On a hand coffee mill the grind is set by a notched nut under the crank. We need a finger-operated latch that locks this nut to the crank.

Measure from the hinge, a 2 mm rivet across the crank hub, 4.8 mm out from the spindle's axis. The hub is 11 mm wide there, reaches 7.2 mm out from the axis and is 7 mm high, centred on the hinge. It is forged: from the hinge's height its sides slope inward by 7° both up and down, and its upper and lower edges are rounded to 1 mm.

The nut is 16 mm across, with six notches 2.2 mm wide whose rounded bottoms lie 6.2 mm from the axis. The two nearest lie 30° either side of the latch's direction. Its notched rim is 3 mm high; the top of the rim lies between 9.9 and 13.9 mm below the hinge, depending on the setting.

Load is only the nut's friction on its bearing, but the nut must not push the latch out. It must stay in or out as left. Dry kitchen. 50,000 a year; keep the part count low.

To save a spring, the latch stays put by friction: two ears straddle the hub, and the rivet draws them against its sides. It is folded from 0.8 mm DC01 in a progressive die and blackened.

Two teeth hang down from the back plate, 6.3 mm apart inside, and straddle one lobe of the nut. Their flat inner faces lie square to the nut's push, so there is no slope to cam them out.

The teeth reach from 6.5 to 16.7 mm below the hinge. They cover the whole rim when it is high, and 2.8 of its 3 mm when it is lowest.

The latch swings out by 30°, where its back meets the hub's rounded upper edge; the teeth are then clear of the nut. At the bottom a 2.5 mm lip turns outward for a fingertip, with rounded corners. The hold depends on how tightly the rivet is set, so the lifting force needs a test.

CAD program (CadQuery, mm):

```python
"""Catch. A latch with its hinge on z = 0 and the spindle's axis on x = 0: its ears flank the hub, its two teeth straddle a lobe of the nut."""

from math import cos, radians, sin, tan
import cadquery as cq


def polar(radius, angle):
    return radius * cos(radians(angle)), radius * sin(radians(angle))


RIVET_HOLE = 2.1
NUT_D = 16
HUB_D = 11
HINGE_X = 4.8
CATCH_T = 0.8
CATCH_R = 0.5
EAR_H, TOOTH_TOP, TOOTH_FOOT = 6, 6.5, 16.7
TOOTH_GAP, TOOTH_X = 6.3, 5.6  # the lobe bears square on the teeth's inner faces, so it can't cam them out
LIP_Z, LIP_L, LIP_R, LIP_ANGLE = 17.8, 2.5, 2, 35  # turned out for a fingertip


def block(tip, end, width, foot, top, radius):
    """A block from x = tip to x = end, its two upright edges at the end rounded."""
    return (
        cq.Workplane("XY", origin=(tip, 0, foot))
        .box(end - tip, width, top - foot, centered=(False, True, False))
        .edges("|Z and >X")
        .fillet(radius)
    )


back, outer, lip = NUT_D / 2 + CATCH_T, CATCH_R + CATCH_T, polar(LIP_L, LIP_ANGLE - 90)
wide, slim = HUB_D / 2 - CATCH_R, TOOTH_GAP / 2 - CATCH_R
lip_end = (back + lip[0], lip[1] - LIP_Z)
across = polar(CATCH_T, LIP_ANGLE - 180)

# the back, with its lip
catch = (
    cq.Workplane("XZ")
    .polyline([
        (back, 0),
        (back, -LIP_Z),
        lip_end,
        (lip_end[0] + across[0], lip_end[1] + across[1]),
        (back - CATCH_T, -LIP_Z - CATCH_T * tan(radians(LIP_ANGLE / 2))),
        (back - CATCH_T, 0),
    ])
    .close()
    .extrude(slim, both=True)
)
catch = catch.edges("|Y").edges(cq.selectors.NearestToPointSelector((back, 0, -LIP_Z))).fillet(CATCH_T)
catch = catch.edges("|Y").edges(cq.selectors.NearestToPointSelector((back - CATCH_T, 0, -LIP_Z))).fillet(2 * CATCH_T)
catch = catch.faces("<Z").edges("not |Y").fillet(LIP_R)

# the web between ears and teeth
catch = catch.union(
    cq.Workplane("YZ", origin=(NUT_D / 2, 0, 0))
    .polyline([(-wide, -EAR_H / 2), (-slim, -TOOTH_TOP), (slim, -TOOTH_TOP), (wide, -EAR_H / 2)])
    .close()
    .extrude(CATCH_T)
)

# the ears and the teeth, each pair bent from one strip
for gap, tip, foot, top in ((HUB_D, HINGE_X, -EAR_H / 2, EAR_H / 2), (TOOTH_GAP, TOOTH_X, -TOOTH_FOOT, -TOOTH_TOP)):
    bent = block(tip, back, gap + 2 * CATCH_T, foot, top, outer).cut(
        block(tip, back - CATCH_T, gap, foot, top, CATCH_R)
    )
    catch = catch.union(bent)

# the ears' round ends and rivet holes
for side in (-1, 1):
    catch = catch.union(
        cq.Workplane("XZ", origin=(HINGE_X, side * (HUB_D + CATCH_T) / 2, 0))
        .moveTo(0, EAR_H / 2)
        .threePointArc((-EAR_H / 2, 0), (0, -EAR_H / 2))
        .close()
        .extrude(CATCH_T / 2, both=True)
    )
catch = catch.cut(
    cq.Workplane("XZ", origin=(HINGE_X, 0, 0)).circle(RIVET_HOLE / 2).extrude(HUB_D, both=True)
)

result = catch
```
